- Leads a loose wire trunk, about 6 mm thick, through the middle of a robot joint, and carries the output's angle to an encoder ring at the rear.
- Datum: a shoulder in the output flange, z = 0. The flange's bore is Ø20 for 6.6 mm above it; below the shoulder it is Ø17.
- A ball bearing with a Ø20 bore steadies the part from z = 120.5 to 124.5. It is fixed in a steel shaft, bore Ø21.5, which turns round the part, 121 times as fast.
- The encoder ring, bore Ø20, hangs with a lip on the part's far end, at z = 134.1. Its M2 cone-point screw sits 2 mm below that end and must keep the ring from turning.
- Rubber edge bushes for a Ø17 bore are pressed 3 mm deep into both ends, and keep the wires off the edges.
- Load: only the bearing's drag.
- The joint warms by up to 45 K.
- 800 a year.

The load is small, so the neighbours and the heat decide. Drawn 6061 tube, turned outside to Ø19.96 and bored Ø17, leaves a wall of about 1.5 mm and plenty of room for a 6 mm trunk to twist loosely. It clears the spinning shaft by 0.77 mm all round.

The tube is bonded into the flange over 6.6 mm, with 0.02 mm on the radius for the compound. The same diameter slides in the rear bearing. That must stay free: over 120 mm the aluminium grows about 11.5 × 10⁻⁶ × 120 × 45 = 0.06 mm more than the steel round it, and would load the bearing.

The length, 134.1 mm, sets the encoder ring's height, because the ring's lip lies on the end. A Ø1.5 cross hole, 2 mm below, takes the screw's cone point and fixes the angle positively. Both ends are chamfered for assembly.

CAD program (CadQuery, mm):

```python
"""Large centre tube. z = 0 is at the height of the joint's port; the brief's datum, the flange's shoulder, is at z = -101."""

import cadquery as cq

SLIP = 0.02  # off the radius of a turned or bonded seat
PILOT_H = 3

tube = 10  # centre tube
tube_wall = 1.5

face = 99  # -z of the output face
rim = 6  # width of the flange's bright rim, and of the collar at a tube's end
seam = 6.5  # width of the seam ring
gear_h = 44
stack = 25  # length of the laminations
winding = 6.5  # height of each end winding
deck_t = 8

COVER_T = 4  # gear cover
PRELOAD_T = 2
BOARD_T = 1.6
LOW_PILLAR = 15
ENCODER_Z = PRELOAD_T + LOW_PILLAR
READ_GAP = 1.5  # from the board, which leaves 0.6 over a reader
RING_T = 4
TUBE_TOP = ENCODER_Z + BOARD_T + READ_GAP + RING_T
SLOW_SCREW_Z = TUBE_TOP - RING_T / 2
SPOT_D = 1.5

flange_z = rim + seam - 0.5 - face  # the gear stands here
gear_z = flange_z + gear_h
seat_z = gear_z + COVER_T  # the housing's shoulder
stack_z = seat_z + 1 + winding
roof_z = stack_z + stack + winding + 1
deck_z = roof_z + deck_t  # the brake lies here

r, low, top = tube - SLIP, 1 - face - PILOT_H, deck_z + TUBE_TOP
outside = [(r - 0.3, low), (r, low + 0.3), (r, top - 0.3), (r - 0.3, top)]
bore = tube - tube_wall

# The cross hole in which the cone point of the encoder ring's screw seats.
tube_spot = (
    cq.Workplane("YZ", origin=(0, 0, deck_z + SLOW_SCREW_Z))
    .circle(SPOT_D / 2)
    .extrude(tube + 1)
)

result = (
    cq.Workplane("XZ")
    .polyline([(bore, low), *outside, (bore, top)])
    .close()
    .revolve(360, (0, 0, 0), (0, 1, 0))
    .cut(tube_spot)
)
```
